One screw has to draw in welding rod, melt it and press it out: at least 2 kg/h of polyethylene from 4 mm rod, even if the feed slips by 30 %. It turns at 580 rpm, clockwise seen from behind.

Take the front face of the drive shaft as zero, forward positive. Behind it is a 12 mm hub, 17.5 mm deep, with a keyway for a 4 x 4 key. That face takes the thrust. The housing's bore is 23 mm up to 3.5 mm and 17 mm up to 10 mm. From there to 168 mm the parts around the screw are bored 16.2 mm, apart from short lead-ins. Rod is wedged in from both sides between 10 and 28 mm and chopped by a fixed blade from 28 to 33 mm. The heated barrel starts at 42 mm. At 168 mm a 60 degree cone begins, which narrows to 6 mm.

Design for 20 N m, 100 bar and melt at 240 °C. Quantity: 2,000 a year.

The screw feeds itself, which saves a second drive. Its rear thread has a pitch of 7 mm: 580 rpm x 7 mm draws 4.06 m of rod a minute, or 2.9 kg/h, and 30 % slip still leaves 2 kg/h. The crests are only 0.6 mm wide, so that they bite the rod.

The melting thread has a pitch of 14 mm. Its depth falls from 3 to 1.3 mm, a ratio of 2.3, which compresses the pieces as they melt. Both threads are left-hand, since the screw turns clockwise and must push forward. At 16 mm across it runs with 0.1 mm a side. The tip tapers into the cone.

A 20 mm collar bears on the drive shaft with 201 mm² x 10 N/mm² = 2 kN, and a keyed 12 mm shank takes the torque. The weakest section is the 9.8 mm waist between the threads, with 108 MPa of shear at 20 N m.

It is turned from 31CrMoV9, then nitrided against wear in the close bore, and ground.

The model, in CadQuery:

```python
"""Screw. Its axis is x, forward positive; the front face of the drive shaft, zero in the brief, lies at x = 84."""

import math
import cadquery as cq

KEYS = {8: (2, 1.2, 1), 12: (4, 2.5, 1.8), 14: (5, 3, 2.3)}  # DIN 6885 by shaft: width, depth in the shaft, in the hub
UNDERCUT_W = 1
UNDERCUT_DEEP = 0.2
SCREW_SEAT_X = 84
SHANK_D, SHANK_L, SCREW_KEY_X = 12, 17, 75.5  # keyed shaft 12
SCREW_D = 16
FEED_THREAD_X, FEED_PITCH, FEED_ROOT_D, FEED_FLOOR_W, FEED_FLANK = (95, 123), 7, 11, 3.5, 30
MELT_THREAD_X, MELT_PITCH, MELT_ROOT_D, METER_ROOT_D, METER_X, MELT_CHANNEL_W = (127, 247), 14, 10, 13.4, 218, 11.5  # the root swells up to the metering zone
FEED_CHANNEL_X, MELT_CHANNEL_X = 91.5, 129  # where the channels cross +y; the first runs out into the second
HELIX_SCALE = 1000  # helices are drawn this much larger, then scaled down, for a finer curve


def turn(profile):
    """Revolves corners (x, diameter) about the x axis."""
    return (
        cq.Workplane("XZ")
        .polyline([(x, d / 2) for x, d in profile])
        .close()
        .revolve(360, (0, 0, 0), (1, 0, 0))
    )


def key_floor(shaft):
    return shaft / 2 - KEYS[shaft][1]


def keyseat(x, length, shaft):
    """A cutter for the seat of a round-ended key, DIN 6885 A, open toward +y."""
    width = KEYS[shaft][0]
    return cq.Workplane("XZ", origin=(x, key_floor(shaft), 0)).slot2D(length, width).extrude(-2 * width)


SCREW_COLLAR_X = SCREW_SEAT_X + 3


def helix(pitch, radius):
    """One left-hand turn about the x axis, starting on +y."""
    large = cq.Wire.makeHelix(HELIX_SCALE * pitch, HELIX_SCALE * pitch, HELIX_SCALE * radius, lefthand=True)
    return large.scale(1 / HELIX_SCALE).moved(cq.Location(cq.Plane.named("YZ")))


def flighted(span, pitch, first, root_d, floor, flank):
    """A length of screw with a left-hand channel, floor wide at its root, that crosses +y at first."""
    crest = SCREW_D / 2 + 0.3
    top = floor / 2 + (crest - root_d / 2) * math.tan(math.radians(flank))
    one_turn = (
        cq.Workplane("XY")
        .polyline([(-floor / 2, root_d / 2), (floor / 2, root_d / 2), (top, crest), (-top, crest)])
        .close()
        .sweep(helix(pitch, SCREW_D / 2), isFrenet=True, transition="transformed", clean=False)
        .val()
    )
    length = turn([(span[0], 0), (span[0], SCREW_D), (span[1], SCREW_D), (span[1], 0)])
    for k in range(math.floor((span[0] - top - first) / pitch), math.ceil((span[1] + top - first) / pitch)):
        length = length.cut(cq.Workplane(obj=one_turn.moved(cq.Location((first + k * pitch, 0, 0)))), clean=False)
    return length


SCREW_END_X, SCREW_SHANK_D, SCREW_TIP_X = SCREW_SEAT_X - SHANK_L, SHANK_D - 0.03, MELT_THREAD_X[1] + 13
SCREW_TAIL = [
    (SCREW_END_X, SCREW_SHANK_D - 1),
    (SCREW_END_X + 0.5, SCREW_SHANK_D),
    (SCREW_SEAT_X - UNDERCUT_W, SCREW_SHANK_D),
    (SCREW_SEAT_X - UNDERCUT_W, SCREW_SHANK_D - 2 * UNDERCUT_DEEP),
    (SCREW_SEAT_X, SCREW_SHANK_D - 2 * UNDERCUT_DEEP),
    (SCREW_SEAT_X, 19.4),
    (SCREW_SEAT_X + 0.3, 20),
    (SCREW_COLLAR_X, 20),
    (SCREW_COLLAR_X, FEED_ROOT_D - 0.2),
    (FEED_THREAD_X[0], FEED_ROOT_D - 0.2),
]
SCREW_WAIST = [(FEED_THREAD_X[1], MELT_ROOT_D - 0.2), (MELT_THREAD_X[0], MELT_ROOT_D - 0.2)]
SCREW_NOSE = [(SCREW_TIP_X - 8, METER_ROOT_D), (SCREW_TIP_X, 3)]

root = [(MELT_THREAD_X[0], MELT_ROOT_D), (METER_X, METER_ROOT_D)]
screw = turn([(SCREW_END_X, 0), *SCREW_TAIL, *SCREW_WAIST, *root, *SCREW_NOSE, (SCREW_TIP_X, 0)])

# fillet where the root meets the collar
screw = screw.edges(
    cq.selectors.BoxSelector((SCREW_COLLAR_X - 0.1, -6, -6), (SCREW_COLLAR_X + 0.1, 6, 6), boundingbox=True)
).fillet(1.5)

screw = screw.cut(keyseat(SCREW_KEY_X, 14, SHANK_D))
screw = screw.union(
    flighted(FEED_THREAD_X, FEED_PITCH, FEED_CHANNEL_X, FEED_ROOT_D, FEED_FLOOR_W, FEED_FLANK), clean=False
)  # sharp crests bite the rod
screw = screw.union(
    flighted(MELT_THREAD_X, MELT_PITCH, MELT_CHANNEL_X, MELT_ROOT_D - 1, MELT_CHANNEL_W, 0), clean=False
)

result = screw
```
